Please design the forearm of a 6 kg robot, 300 a year. Datum: the wrist centre, x back to the elbow, y along the wrist axis, z up.

- Roll reducer: output face at x = 435, pilot Ø90 × 3, twelve M4 on Ø102, 5 mm pin at z = 51. A Ø62 cable guard and its screws stand 9 mm into the forearm.
- Wrist reducer, +y side: case Ø63, flange Ø79 seated at y = 49, six M4 on Ø71. It locates the wrist sideways.
- Support bearing, 55 × 72 × 9, from y = −46 to −55.
- The wrist body is 79 mm wide, swings 130° each way and comes back to x = 90.
- Two motors, 40 mm square and 100 long, lie across at x = 137.5 and 200. Their flanges are at y = 50 and −50, on plates 56 × 77.
- Four cables in a 16 mm braid arrive along the axis.
- A cover closes each side, at y = 60 and −60, with five M4: at x = 55 and 167, z = ±44, and at x = 304, z = 0.
- Zero notches, 5 mm wide, face the forearm from below the axis: the roll reducer's housing has one from z = −55 down, and the wrist body, when it hangs straight down, one in its +y side, from z = −46 down at x = 0.

Hitting the elbow's stops can bend it with 1,620 Nm. Every gram loads the shoulder.

The forearm needs a light tube at one end and a stiff fork at the other, with motors between them. One A356 sand casting does all three, and at this number a die wouldn't pay.

The tube has 6 mm walls and narrows to about 86 mm. Its section modulus there is about 28,000 mm³, so 1,620 Nm gives 57 MPa at most.

The fork's cheeks are 84 mm apart, 2.5 mm clear of the wrist body on each side, and the gap runs back to x = 98. Recesses 128 × 79 mm on both sides seat the motor plates, and windows of 112 × 56 mm let both motors through.

The +y cheek takes the reducer's case and flange. The −y cheek's bearing seat is 1.5 mm deeper than the bearing needs, so the outer ring can slide and the two sides don't fight. A post in the middle carries the clip for the braid.

The model, in FreeCAD:

```python
"""Forearm."""

import math
import FreeCAD as App
import Part
from FreeCAD import Vector

FOREARM = 740
STOCK = 3
LEAD_IN = 1
PITCH = {3: 0.5, 4: 0.7, 5: 0.8, 6: 1, 8: 1.25, 10: 1.5, 12: 1.75, 16: 2}
TAP_DRILL = {3: 2.5, 4: 3.3, 5: 4.2, 6: 5, 8: 6.8, 10: 8.5, 12: 10.2, 16: 14}
DRILL_POINT = 140
FINE_PLAY = 0.02
SLOT_TRAVEL, SLOT_PLAY, SLOT_DEPTH = 1.5, 0.03, 8  # of a dowel in its slot
NOTCH_WIDTH, NOTCH_LENGTH = 5, 10  # each axis is at zero when a 5 mm key drops into its two notches


def polar(radius, angle):
    return radius * math.cos(math.radians(angle)), radius * math.sin(math.radians(angle))


def heading(spot):
    return math.degrees(math.atan2(spot[1], spot[0]))


def ring(count, circle, start=0):
    """Evenly spaced places on a pitch circle."""
    return tuple(polar(circle / 2, start + 360 * k / count) for k in range(count))


def grid(xs, ys):
    return tuple((x, y) for x in xs for y in ys)


class Bolts:
    """A set of screws: thread, length, the thickness under their heads, and their places on the joint face."""

    def __init__(self, d, length, grip, spots):
        self.d = d
        self.spots = spots
        self.thread_depth = round(length - grip + 2 * PITCH[d], 1)
        self.drill_depth = round(self.thread_depth + 2 * PITCH[d], 1)


WRIST_HOSE_D, WRIST_HOSE_WALL = 16, 1.5
WRIST_HOSE_HEIGHT = WRIST_HOSE_D / 2 + WRIST_HOSE_WALL  # of the hose's middle over its clip's seat
WRIST_HOSE_BOLT = Bolts(4, 10, 2, ((0, 0),))
HOUSING_FRONT = -225
ROLL_FLANGE_D = 110
ROLL_FLANGE_Z = 62
ROLL_FACE = 80
ROLL_PILOT_D = 90
ROLL_PILOT = 3
ROLL_OUTPUT_BOLTS = Bolts(4, 30, ROLL_FACE - ROLL_FLANGE_Z, ring(12, 102, 15))
BLOCK_R = 51
STOP_PIN = (5, 30)
MOUNT_5_T = 4
ROOT_X = FOREARM + HOUSING_FRONT - ROLL_FACE
TUBE = ((ROOT_X, 60), (417, 58), (394, 48), (372, 43), (335, 45), (280, 47))  # x and radius
TUBE_WALL, ROOT_WALL_LENGTH, ROOT_BORE = 6, 22, 74
FORK_R, FORK_LENGTH, FORK_SIDE, CHEEK_Y, CROTCH_X, FORK_WALL = 52, 262, 60, 42, 98, 6
BAY, BAY_CORNER, BAY_X, BAY_Y, BAY_WINDOW = (128, 79), 7, 169, 50, (112, 56)  # the recess of the motor mounts on each side
CAST_BAY = [side - 4 for side in BAY]
MOTOR_5_X, MOTOR_6_X = 137.5, 200
LEAD_POST_X, LEAD_POST_D = 256, 16  # carries the clip of the wrist's leads; a port of its size in the far wall lets the driver in
MOUNT_5_BOLTS = Bolts(4, 12, MOUNT_5_T, grid((-16, 16), (-33.5, 33.5)))
COVER_BOLTS = Bolts(4, 16, 6, (*grid((55, 167), (-44, 44)), (304, 0)))

PITCH_WAVE_CASE_D, PITCH_WAVE_FLANGE_D, PITCH_WAVE_FLANGE_Z = 63, 79, 22  # size 17
PITCH_WAVE_CASE = Bolts(4, 12, 6, ring(6, 71, 30))
PITCH_Y = 27
SUPPORT = (55, 72, 9)  # ball bearing 6811
SUPPORT_SEAT_D = SUPPORT[1] + FINE_PLAY
SUPPORT_FLOAT = 1.5
SUPPORT_Y = -46
SUPPORT_SHOULDER_D = 67


def plane_at(origin, x_dir, z_dir):
    return App.Placement(origin, App.Rotation(x_dir, z_dir.cross(x_dir), z_dir, "ZXY"))


def near(y, x=0, z=0):
    """A face at y that looks to the near side."""
    return plane_at(Vector(x, y, z), Vector(1, 0, 0), Vector(0, -1, 0))


def far(y, x=0, z=0):
    """A face at y that looks to the far side."""
    return plane_at(Vector(x, y, z), Vector(1, 0, 0), Vector(0, 1, 0))


def on(plane, spot):
    """The plane with its origin moved to a spot on it."""
    return plane * App.Placement(Vector(spot[0], spot[1], 0), App.Rotation())


def spun(plane, angle):
    return plane * App.Placement(Vector(0, 0, 0), App.Rotation(Vector(0, 0, 1), angle))


ROOT = plane_at(Vector(ROOT_X, 0, 0), Vector(0, -1, 0), Vector(1, 0, 0))  # in the forearm
BAYS = (far(BAY_Y, MOTOR_5_X), near(-BAY_Y, MOTOR_6_X))
SIDES = (far(FORK_SIDE), near(-FORK_SIDE))
LEAD_POST = far(-WRIST_HOSE_HEIGHT, LEAD_POST_X)
STOP_PIN_AT = polar(BLOCK_R, -90)  # on the forearm's root
# Half of an axis's zero mark: it lies under a face, from a radius outward along the face's x, to a depth
ZERO_4 = (spun(ROOT, 90), ROLL_FLANGE_D / 2, 6)
ZERO_5 = (spun(SIDES[0], 90), FORK_R - 6, FORK_SIDE - CHEEK_Y)


def turned(points, plane):
    """A solid of revolution about the plane's normal, from (radius, height) corners."""
    corners = [Vector(radius, 0, height) for radius, height in points]
    face = Part.Face(Part.makePolygon(corners + corners[:1]))
    solid = face.revolve(Vector(0, 0, 0), Vector(0, 0, 1), 360)
    return solid.transformed(plane.toMatrix())


def rounded(size, radius, start, end, plane, at=(0, 0)):
    """A block with rounded corners, between two heights over the plane."""
    corner = Vector(at[0] - size[0] / 2, at[1] - size[1] / 2, start)
    block = Part.makeBox(size[0], size[1], end - start, corner)
    upright = [e for e in block.Edges if e.BoundBox.ZLength > (end - start) / 2]
    return block.makeFillet(radius, upright).transformed(plane.toMatrix())


def stadium(radius, length, start, depth, plane):
    """A slot under the plane that runs along its x."""
    end = start + length
    wire = Part.Wire([
        Part.LineSegment(Vector(start, -radius, 0), Vector(end, -radius, 0)).toShape(),
        Part.Arc(Vector(end, -radius, 0), Vector(end + radius, 0, 0), Vector(end, radius, 0)).toShape(),
        Part.LineSegment(Vector(end, radius, 0), Vector(start, radius, 0)).toShape(),
        Part.Arc(Vector(start, radius, 0), Vector(start - radius, 0, 0), Vector(start, -radius, 0)).toShape(),
    ])
    return Part.Face(wire).extrude(Vector(0, 0, -depth)).transformed(plane.toMatrix())


def rod(d, start, end, plane):
    return Part.makeCylinder(d / 2, end - start, Vector(0, 0, start)).transformed(plane.toMatrix())


def tapped(bolts, plane, through=0):
    """Tapped holes under a face: blind, with the tap drill's end, or through a thickness."""
    if through:
        return [rod(bolts.d, -through, 0, on(plane, spot)) for spot in bolts.spots]
    r, core = bolts.d / 2, TAP_DRILL[bolts.d] / 2
    tip = bolts.drill_depth + core / math.tan(math.radians(DRILL_POINT / 2))
    blind = ((0, 0), (r, 0), (r, -bolts.thread_depth), (core, -bolts.thread_depth), (core, -bolts.drill_depth), (0, -tip))
    return [turned(blind, on(plane, spot)) for spot in bolts.spots]


def dowel_slot(plane, spot, d, depth=SLOT_DEPTH):
    """It points to the origin, so that its dowel only clocks what a pilot or another dowel has centred."""
    start = math.hypot(*spot) - SLOT_TRAVEL / 2
    return stadium((d + SLOT_PLAY) / 2, SLOT_TRAVEL, start, depth, spun(plane, heading(spot)))


def zero_notch(face, radius, depth):
    return stadium(NOTCH_WIDTH / 2, NOTCH_LENGTH, radius + NOTCH_WIDTH / 2, depth, face)


def bore(d, depth, plane, lead=LEAD_IN):
    """A bore under a face, with its lead-in chamfer."""
    return turned(((0, 0), (d / 2 + lead, 0), (d / 2, -lead), (d / 2, -depth), (0, -depth)), plane)


def tube(wall=0):
    """The forearm's waisted tube, or the room in it."""
    rows = [Vector(x, radius - wall, 0) for x, radius in TUBE]
    spline = Part.BSplineCurve()
    spline.interpolate(Points=rows, InitialTangent=Vector(-1, 0, 0), FinalTangent=Vector(-1, 0, 0))
    lines = Part.makePolygon([
        rows[-1],
        Vector(FORK_LENGTH - 20, rows[-1].y, 0),
        Vector(FORK_LENGTH - 20, 0, 0),
        Vector(ROOT_X + STOCK, 0, 0),
        Vector(ROOT_X + STOCK, rows[0].y, 0),
        rows[0],
    ])
    face = Part.Face(Part.Wire([spline.toShape()] + lines.Edges))
    return face.revolve(Vector(0, 0, 0), Vector(1, 0, 0), 360)


def fork():
    """The cast fork, a long round-ended body that tapers toward the near side."""
    side, draft = FORK_SIDE + STOCK, 1.2
    slope = side * math.tan(math.radians(draft))
    wide, narrow, height = FORK_R + slope, FORK_R - slope, 2 * side
    up = Vector(0, 0, 1)
    tip = Part.makeCone(wide, narrow, height, Vector(0, 0, 0), up, 180)
    section = Part.makePolygon([
        Vector(0, -wide, 0), Vector(0, wide, 0), Vector(0, narrow, height), Vector(0, -narrow, height), Vector(0, -wide, 0),
    ])
    middle = Part.Face(section).extrude(Vector(FORK_LENGTH, 0, 0))
    start = tip.rotated(Vector(0, 0, 0), up, 90)
    end = tip.rotated(Vector(0, 0, 0), up, -90).translated(Vector(FORK_LENGTH, 0, 0))
    body = middle.multiFuse([start, end]).removeSplitter()
    return body.transformed(near(side).toMatrix())


def forearm_skin():
    """The near half is blended, then mirrored about the parting."""
    skin = fork().fuse(tube()).removeSplitter()
    # the seam where the tube leaves the fork's round end
    seam = [e for e in skin.Edges
            if FORK_LENGTH + 5 < e.CenterOfMass.x < FORK_LENGTH + FORK_R + 5 and abs(e.CenterOfMass.y) < FORK_SIDE - 20]
    skin = skin.makeFillet(20, seam)
    half = skin.common(Part.makeBox(600, 100, 200, Vector(-100, -100, -100)))
    return half.fuse(half.mirror(Vector(0, 0, 0), Vector(0, 1, 0))).removeSplitter()


def forearm_room():
    """The inside of the tube, the motor bay with its windows, and the gap between the cheeks."""
    start = CROTCH_X + FORK_WALL
    side = FORK_SIDE + STOCK
    across = plane_at(Vector(0, 0, 0), Vector(0, 1, 0), Vector(1, 0, 0))
    room = tube(TUBE_WALL).common(Part.makeBox(ROOT_X - ROOT_WALL_LENGTH, 200, 200, Vector(0, -100, -100)))
    parts = [
        rod(ROOT_BORE, -ROOT_WALL_LENGTH - 5, STOCK + 2, ROOT),
        rounded((2 * (BAY_Y - 12), 2 * (FORK_R - FORK_WALL - 1)), 12, start, FORK_LENGTH - 10, across),
        rounded(BAY_WINDOW, 8, -side, side, near(0), (BAY_X, 0)),
        rounded((CROTCH_X + 80, 2 * CHEEK_Y), 14, -FORK_R - 4, FORK_R + 4, App.Placement(), (CROTCH_X / 2 - 40, 0)),
        rod(PITCH_WAVE_CASE_D - 2 * STOCK, -side, side, near(0)),
    ]
    for face in SIDES:
        parts.append(rounded(CAST_BAY, BAY_CORNER, STOCK + BAY_Y - FORK_SIDE, STOCK, face, (BAY_X, 0)))
    room = room.multiFuse(parts).removeSplitter()
    post = turned(((0, STOCK), (LEAD_POST_D / 2 - 1, STOCK), (LEAD_POST_D / 2 + 2, -BAY_Y), (0, -BAY_Y)), LEAD_POST)
    return room.cut(post)


forearm = forearm_skin().cut(forearm_room())

# machining stock on the root and on both sides of the fork
forearm = forearm.cut(Part.makeBox(20, 200, 200, Vector(ROOT_X, -100, -100)))
side_length = TUBE[3][0] + 100
forearm = forearm.cut([
    Part.makeBox(side_length, 20, 200, Vector(-100, FORK_SIDE, -100)),
    Part.makeBox(side_length, 20, 200, Vector(-100, -FORK_SIDE - 20, -100)),
])

forearm = forearm.cut([bore(ROLL_PILOT_D, ROLL_PILOT + 1, ROOT), *tapped(ROLL_OUTPUT_BOLTS, ROOT), dowel_slot(ROOT, STOP_PIN_AT, STOP_PIN[0])])
seat = far(PITCH_Y + PITCH_WAVE_FLANGE_Z)
forearm = forearm.cut([rod(PITCH_WAVE_FLANGE_D + 2, 0, 20, seat), bore(PITCH_WAVE_CASE_D, 10, seat, 0.5), *tapped(PITCH_WAVE_CASE, seat, through=10)])
forearm = forearm.cut([bore(SUPPORT_SEAT_D, FORK_SIDE + SUPPORT_Y + SUPPORT_FLOAT, SIDES[1]), rod(SUPPORT_SHOULDER_D, -20, 0, SIDES[1])])
forearm = forearm.cut([zero_notch(*ZERO_4), zero_notch(*ZERO_5)])
forearm = forearm.cut([rod(LEAD_POST_D, 0, FORK_SIDE + WRIST_HOSE_HEIGHT, LEAD_POST), *tapped(WRIST_HOSE_BOLT, LEAD_POST)])
for side, bay in zip(SIDES, BAYS):
    forearm = forearm.cut(rounded(BAY, BAY_CORNER, BAY_Y - FORK_SIDE, 0, side, (BAY_X, 0)))
    forearm = forearm.cut(tapped(COVER_BOLTS, side) + tapped(MOUNT_5_BOLTS, bay))

result = forearm.removeSplitter()
Part.show(result)
```
